We need the base of a small round charging stand. It closes the stand's shell from below and carries the charging parts. Heights count from its underside, positions from the stand's axis.

- Shell: rim 39.5 mm in radius. Four posts at (±21, ±13) end at height 25 and take 2.9 x 9.5 mm tapping screws with 5.5 mm heads, driven from below.
- Coil, 22 mm outside, 11 mm inside, 1.2 mm thick, on a 1 mm ferrite ring of the same diameters. Both are centred on the axis, with the coil's top at 17.2. The shell's dock floor begins at 17.5.
- Magnet, 6 mm across and 5 mm high, on the axis, its top level with the coil.
- Circuit board, 30 mm wide and 1.6 mm thick, from y = -28 to y = 36.8, its two corners at the 36.8 end cut off 7 mm across and 3 mm along, with its underside at 7, a 17 mm central hole, and 2.2 x 6.5 mm screws at (±10.5, 28) and (0, -24). It takes the push of a USB plug.
- Four 10 mm adhesive feet underneath, 33 mm out on the diagonals.

It stands in a cleanroom, is wiped with dilute alcohol and must not hold static. Yearly need: 2,000.

Everything here stands on one side of a disc, so a single open-and-shut injection mould can form it. Dissipative polycarbonate lets static drain, but only to earth, and common rubber feet insulate it. The feet and their adhesive must therefore be dissipative too, and stand on an earthed bench.

The disc is 78.6 mm across and 2 mm thick, which leaves 0.2 mm a side in the shell's rim. A hollow pedestal, 16 mm across at its foot, passes through the board's hole and ends at 15.0. Ferrite and coil add 2.2 mm and bring the top to 17.2, 0.3 mm under the dock.

Inside the pedestal, a post holds the magnet in a 6.2 mm pocket, 5 mm deep. Crossed ribs on the post, 10.7 mm long, centre the 11 mm bores of ferrite and coil.

The shell's posts end high, so four hollow wells rise to meet them at 25. Each has a 2 mm seat for the screw head, and its bore narrows from 7.2 to 6.4 mm, still clear of the 5.5 mm head. This lets a short screw do the job. Three bosses carry the board at 7 and take the plug's push near its ends.

CAD program (build123d, mm):

```python
"""Bottom plate."""

from math import radians, tan
from build123d import *

DRAFT = 1
LONG_DRAFT = 0.6  # on all but the disc and the screw wells
PLAY = 0.1  # a side, round the magnet
COIL_BORE = 11
COIL_T = 1.2
COIL_AIR = 0.3
FERRITE_T = 1
BOSS_D = 4.6
PILOT_D = 1.8
STAND_WALL = 2
DOCK_Z = 19.5
PLATE_R = 39.3
POST_GRID = (42, 26, 2, 2)
POST_Z = 25
WELL_D, WELL_BORE, WELL_HOLE = 10.2, 7.2, 3.4
MAGNET_D = 6
MAGNET_H = 5
PEDESTAL_D = 16
SENDER_TOP = DOCK_Z - STAND_WALL - COIL_AIR
PEDESTAL_H = SENDER_TOP - COIL_T - FERRITE_T
CHARGER_Z = 7
CHARGER_SCREWS = [(-10.5, 28), (10.5, 28), (0, -24)]


def turned(*outline):
    """A body of revolution about Z from (radius, height) corners."""
    with BuildPart() as body:
        with BuildSketch(Plane.XZ):
            Polygon(*outline, align=None)
        revolve(axis=Axis.Z)
    return body.part


def pin(d, start, end, draft=LONG_DRAFT):
    """A round pin on Z, d across at start, that narrows toward end."""
    return turned((0, start), (d / 2, start), (d / 2 - abs(end - start) * tan(radians(draft)), end), (0, end))


with BuildPart() as plate:
    add(pin(2 * PLATE_R, 0, STAND_WALL, DRAFT))
    add(pin(PEDESTAL_D, STAND_WALL, PEDESTAL_H))  # the ferrite's seat
    add(pin(PEDESTAL_D - 2.6, PEDESTAL_H, STAND_WALL), mode=Mode.SUBTRACT)
    with BuildSketch(Plane.XY.offset(SENDER_TOP)):  # the magnet's pocket, with ribs that centre ferrite and coil
        Circle(MAGNET_D / 2 + 1.3)
        with PolarLocations(0, 2, angular_range=180):
            Rectangle(COIL_BORE - 0.3, 1.2)
    extrude(amount=STAND_WALL - SENDER_TOP, taper=-LONG_DRAFT)
    add(pin(MAGNET_D + 2 * PLAY, SENDER_TOP, SENDER_TOP - MAGNET_H), mode=Mode.SUBTRACT)
    add(pin(MAGNET_D - 1, SENDER_TOP, STAND_WALL), mode=Mode.SUBTRACT)
    with GridLocations(*POST_GRID):  # screw wells
        add(pin(WELL_D, STAND_WALL, POST_Z, DRAFT))
        add(pin(WELL_BORE, 0, POST_Z - STAND_WALL, DRAFT), mode=Mode.SUBTRACT)
        Hole(WELL_HOLE / 2)
    with Locations(*CHARGER_SCREWS):
        add(pin(BOSS_D + 0.2, STAND_WALL, CHARGER_Z))
        add(pin(PILOT_D, CHARGER_Z, 1.4), mode=Mode.SUBTRACT)

result = plate.part
```
